A gear shaft in a robot's wrist is built on the bench as a cartridge and pushed into the cast aluminium fork from outside. This part holds its two bearings. Datum: the floor of the fork's gear pocket, outward positive.

- Fork: 66 mm bore, open inward past −44 mm. Three M4 threads in the floor on a 77 mm circle, at 0°, 120° and 240°. The pocket's wall stands 45 mm from the bore's axis.
- Ball bearings 12 × 28 × 8, at −44 to −36 and at −4 to +4 mm. Their outer rings stand still.
- A mitre gear 63 mm across sits on the shaft's inner end and goes in with the cartridge.
- A spur gear 76 mm across turns from +5 mm outward, with 222 N on its teeth.
- Oil must pass freely between the rooms at both ends, at up to 3,230 rpm.

One per robot, 1,500 a year.

The mitre gear sets the size: at 63 mm it has to pass through the fork's bore, so the sleeve fills all 66 mm round a 28 mm bearing. In steel that would weigh about a kilogram. Aluminium 6061 takes a third of that and expands with the fork. When 50 °C warmer, the bearing seats loosen by about 0.015 mm on the steel rings, which is acceptable for standing rings under a few hundred newtons.

It is turned from bar. Each end has an 8 mm deep seat with a push fit, and the 24 mm bore between leaves shoulders that stop the rings.

The thick body has room for the oil: six 10 mm holes on a 50 mm circle run right through, with 6 mm of metal to the bearing seats and 3 mm to the outside.

A flange of 88 × 4 mm rests on the pocket's floor. The spur gear turns 1 mm above it and overlaps the screws, so their heads are countersunk.

CAD program (build123d, mm):

```python
"""Wide sleeve. z points outward, and the floor of the fork's gear pocket is at z = 70."""

import math
from collections import namedtuple
from build123d import *

Flat = namedtuple("Flat", "name rings level stock clear spigot", defaults=(0, 0))
Seat = namedtuple("Seat", "name points d top depth cored lead", defaults=(0, 0))
Slots = namedtuple("Slots", "name outlines top depth")
Holes = namedtuple("Holes", "name points d top depth thread ream sink pitch pointed", defaults=(0, False, 0, 0, False))
Backs = namedtuple("Backs", "name points d top depth hole")
Worked = namedtuple("Worked", "name plane features")
Turned = namedtuple("Turned", "outside inside", defaults=((),))


def polar(radius, angle):
    return radius * math.cos(math.radians(angle)), radius * math.sin(math.radians(angle))


def spaced(count, first=0):
    return tuple(first + 360 * k / count for k in range(count))


def bolt_circle(d, angles):
    return [polar(d / 2, a) for a in angles]


PITCH = {3: 0.5, 4: 0.7, 5: 0.8, 6: 1, 8: 1.25, 10: 1.5, 12: 1.75, 14: 2, 16: 2, 20: 2.5}
BEARING_6001 = (12, 28, 8)
PUSH = 0.015  # H7 seats for the bearings' outer rings, which stand still under their load
NEAR_FLOOR = 70
SLEEVE_NOSE = 26
SLEEVE_END = 74
WIDE_SLEEVE_D = 66
SLEEVE_RIM = 11
SLEEVE_ANGLES = spaced(3, 0)
SLEEVE_OIL_WAYS = bolt_circle(50, spaced(6, 30))


def sleeve_screws(d, x=0):
    return [(x + u, v) for u, v in bolt_circle(d + SLEEVE_RIM, SLEEVE_ANGLES)]


TWIST_SEAL = (15, 24)


def sleeve_profile(d):
    bore, width, waist = BEARING_6001[1] + PUSH, BEARING_6001[2], TWIST_SEAL[1]
    return Turned([(d - 1, SLEEVE_NOSE), (d - 0.04, SLEEVE_NOSE + 0.5), (d - 0.04, NEAR_FLOOR), (d + 2 * SLEEVE_RIM, NEAR_FLOOR), (d + 2 * SLEEVE_RIM, SLEEVE_END)],
                  [(bore + 1, SLEEVE_NOSE), (bore, SLEEVE_NOSE + 0.5), (bore, SLEEVE_NOSE + width), (waist + 1, SLEEVE_NOSE + width), (waist, SLEEVE_NOSE + width + 1),
                   (waist, SLEEVE_END - width), (bore, SLEEVE_END - width), (bore, SLEEVE_END - 0.5), (bore + 1, SLEEVE_END)])


def tangents(rings):
    """The straight runs of the band round the rings, each from one ring to the next."""
    runs = []
    for (x0, y0, r0), (x1, y1, r1) in zip(rings, rings[1:] + rings[:1]):
        a = math.atan2(y1 - y0, x1 - x0) - math.acos((r0 - r1) / math.hypot(x1 - x0, y1 - y0))
        runs.append(((x0 + r0 * math.cos(a), y0 + r0 * math.sin(a)), (x1 + r1 * math.cos(a), y1 + r1 * math.sin(a))))
    return runs


def band(rings):
    if len(rings) == 1:
        return Face(Wire.make_circle(rings[0][2], Plane((*rings[0][:2], 0))))
    runs = tangents(rings)
    return Face(Wire([edge for (a, b), (c, _) in zip(runs, runs[1:] + runs[:1]) for edge in (Edge.make_line(a, b), Edge.make_tangent_arc(b, Vector(b) - Vector(a), c))]))


def pad(rings, z0, z1, plane=Plane.XY, mode=Mode.ADD, draft=0, blend=0):
    """Extrudes an outline from z0 to z1 of the plane; with draft it narrows toward z1, and blend rounds its root."""
    start = plane.offset(z0) * band(rings)
    if draft:
        less = abs(z1 - z0) * math.tan(math.radians(draft))
        loft([start, plane.offset(z1) * band([(x, y, r - less) for x, y, r in rings])], ruled=True, mode=mode)
    else:
        extrude(start, z1 - z0, dir=plane.z_dir, mode=mode)
    if blend:
        fillet(edges(Select.NEW), blend)


def spun(outside, inside=(), plane=Plane.XY):
    """The solid of a turned profile about the plane's z."""
    points = list(outside) + (list(inside)[::-1] or [(0, outside[-1][1])])
    if not inside or inside[0][0] == 0:
        points.append((0, outside[0][1]))
    return plane * Solid.revolve(Face(Wire.make_polygon([(d / 2, 0, z) for d, z in points])), 360, Axis.Z)


def turn(outside, inside=(), plane=Plane.XY, mode=Mode.ADD):
    add(spun(outside, inside, plane), mode=mode)


def drill(points, d, z0, z1, plane=Plane.XY):
    add([plane.location * Pos(p) * spun([(d, z0), (d, z1)]) for p in points], mode=Mode.SUBTRACT)


def drill_size(f):
    return round(f.d - (f.pitch or PITCH[f.d]) + 0.01, 1) if f.thread else round(f.d) - (0.2 if f.d <= 13 else 0.5) if f.ream else f.d


def hole_profile(f):
    floor, mouth = f.top - f.depth, f.d + 2 * f.lead if isinstance(f, Seat) else f.sink or f.d
    profile = [(f.d, floor)]
    if isinstance(f, Holes):
        core, end = drill_size(f), f.top - (f.thread or f.depth)
        profile = [(0.2, floor - 0.3 * core)] * f.pointed + [(core, floor), (core, end), (f.d, end)]
    return list(dict.fromkeys([*profile, (f.d, f.top - (mouth - f.d) / 2), (mouth, f.top)]))


def machine(*sides):
    """Cuts the flats, seats, slots and holes of each worked side. Threads are plain, at the major diameter."""
    for side in sides:
        for f in side.features:
            if isinstance(f, Flat) and f.spigot:
                turn([(2 * f.rings[0][2], f.level), (2 * f.rings[0][2], f.level + f.stock)], [(f.spigot, f.level), (f.spigot, f.level + f.stock)], side.plane, Mode.SUBTRACT)
            elif isinstance(f, Flat):
                pad(f.rings, f.level, f.level + f.stock + 1, side.plane, Mode.SUBTRACT)
            elif isinstance(f, Slots):
                extrude([side.plane.offset(f.top) * band(rings) for rings in f.outlines], -f.depth, dir=side.plane.z_dir, mode=Mode.SUBTRACT)
            elif isinstance(f, Backs):
                drill(f.points, f.d, f.top - f.depth, f.top, side.plane)
            else:
                add([side.plane.location * Pos(p) * spun(hole_profile(f)) for p in f.points], mode=Mode.SUBTRACT)


def turned_piece(profile, *sides):
    with BuildPart() as piece:
        turn(*profile)
        machine(*sides)
    return piece.part


def sleeve_holes(d):
    return Worked("flange", Plane.XY.offset(SLEEVE_END), [Holes("screw holes", sleeve_screws(d), 4.5, 0, SLEEVE_END - NEAR_FLOOR + 0.5, sink=9)])


WIDE_SLEEVE_DRILLED = [sleeve_holes(WIDE_SLEEVE_D), Worked("flange", Plane.XY.offset(SLEEVE_END), [Holes("oil ways", SLEEVE_OIL_WAYS, 10, 0, SLEEVE_END - SLEEVE_NOSE + 1)])]

result = turned_piece(sleeve_profile(WIDE_SLEEVE_D), *WIDE_SLEEVE_DRILLED)
```
